Our robot's soft fingertips need a hard core that the silicone is moulded round and that screws to the finger. 400 a year.

The rubber is 24 mm in diameter and 22.6 high from the mounting face, with a half-ball end. It should feel soft everywhere, so leave at least 5 mm of it over the side and the end where it touches things. It mustn't pull off when an object sticks to it, and I wouldn't trust the bond alone.

The mounting face has a recess in its middle, 8 mm across and 1.0 deep. Through it comes an M2.5 screw whose end stands 3.8 mm above the face. The core has to rest on the face round the recess. The fingertip presses sideways with up to 26 N, 10.6 mm above that face.

Everything here is round, so the core is turned from 6061-T6 bar in one go, with its thread.

To hold the rubber by shape, the core is a mushroom. A neck of 9 mm, 3 mm long, lies between an 18 mm flange and a 12 mm head, so the silicone locks in 1.5 mm under the head all round. The head ends 16 mm above the face and tapers to 6 mm over its last 3. That leaves 6 mm of rubber at the side and 6.6 at the end. Only beside the flange, at the very foot, is it 3.

The wide flange, 1.2 mm thick, rests on the face and takes the tipping load: 26 × 10.6 / 9 = 31 N in the screw. A pilot of 7.96 mm centres the core. It is 0.8 long in a recess of 1.0, so it can't bottom. The thread is 6 mm deep from the pilot's end, and the screw uses 4.6 of it.

The part in build123d (millimetres):

```python
"""Tip core."""

import math
from collections import namedtuple
from itertools import accumulate
from build123d import *

Screw = namedtuple("Screw", "d pitch head key clear recess")
M2_5 = Screw(2.5, 0.45, 4.5, 2, 2.7, 5)
LEAD_IN = 0.3
PLAY = 0.04
Stage = namedtuple("Stage", "teeth leaves shift heading wheel pinion")
STAGES = [
    Stage(41, 10, 0.6, 22, (1.55, 6.05), (1.3, 6.05)),
    Stage(36, 9, 0.45, 3.5, (-0.7, 1.3), (-0.9, 6.45)),
    Stage(36, 8, 0.65, -16, (6.45, 7.65), (6.35, 7.95)),
    Stage(35, 7, 0.5, -124, (7.95, 8.95), (7.85, 9.05)),
]
MODULE = 0.3
SPANS = [Vector(MODULE * (s.teeth + s.leaves) / 2, 0).rotate(Axis.Z, s.heading) for s in STAGES]
CENTRES = [(0, 0), *((v.X, v.Y) for v in accumulate(SPANS))]
OUTPUT, THIRD, SECOND, FIRST, MOTOR = CENTRES
CORE_D, CORE_HIGH, CORE_FLANGE, CORE_PILOT, CORE_PILOT_HIGH, CORE_THREAD = 12, 16, 18, 8, 0.8, 6


def rounded(corners):
    """A polygon of (x, y, radius) corners."""
    with BuildSketch() as sketch:
        with BuildLine():
            Polyline([c[:2] for c in corners], close=True)
        make_face()
        for x, y, radius in corners:
            if radius:
                fillet(sketch.vertices().sort_by_distance((x, y, 0))[0], radius)
    return sketch.sketch


def turned(profile, mode=Mode.ADD, fillets=()):
    """Revolves (diameter, z) points about z; fillets gives the radius at some of them."""
    revolve(Plane.XZ * rounded([(d / 2, z, dict(fillets).get((d, z), 0)) for d, z in dict.fromkeys(profile)]), Axis.Z, mode=mode)


def holes(centres, d, mouth, end, lead_in=0, plane=Plane.XY):
    """Holes from z = mouth to z = end, with a chamfer at the mouth."""
    inward = plane.z_dir * math.copysign(1, end - mouth)
    with Locations([Plane(plane.from_local_coords((x, y, mouth)), z_dir=inward) for x, y in centres]):
        Cylinder(d / 2, abs(end - mouth), align=(Align.CENTER, Align.CENTER, Align.MIN), mode=Mode.SUBTRACT)
        if lead_in:
            Cone(d / 2 + lead_in, d / 2, lead_in, align=(Align.CENTER, Align.CENTER, Align.MIN), mode=Mode.SUBTRACT)


CORE_PROFILE = [(CORE_FLANGE, 0), (CORE_FLANGE, 1.2), (CORE_D - 3, 1.2), (CORE_D - 3, 4.2), (CORE_D, 4.2), (CORE_D, CORE_HIGH - 3), (CORE_D - 6, CORE_HIGH)]
CORE_PILOT_PROFILE = [(CORE_PILOT - PLAY - 2 * LEAD_IN, -CORE_PILOT_HIGH), (CORE_PILOT - PLAY, LEAD_IN - CORE_PILOT_HIGH), (CORE_PILOT - PLAY, 0)]

with BuildPart() as core:
    turned([(0, -CORE_PILOT_HIGH), *CORE_PILOT_PROFILE, *CORE_PROFILE, (0, CORE_HIGH)])
    holes([OUTPUT], M2_5.d, -CORE_PILOT_HIGH, CORE_THREAD - CORE_PILOT_HIGH)

result = core.part
```
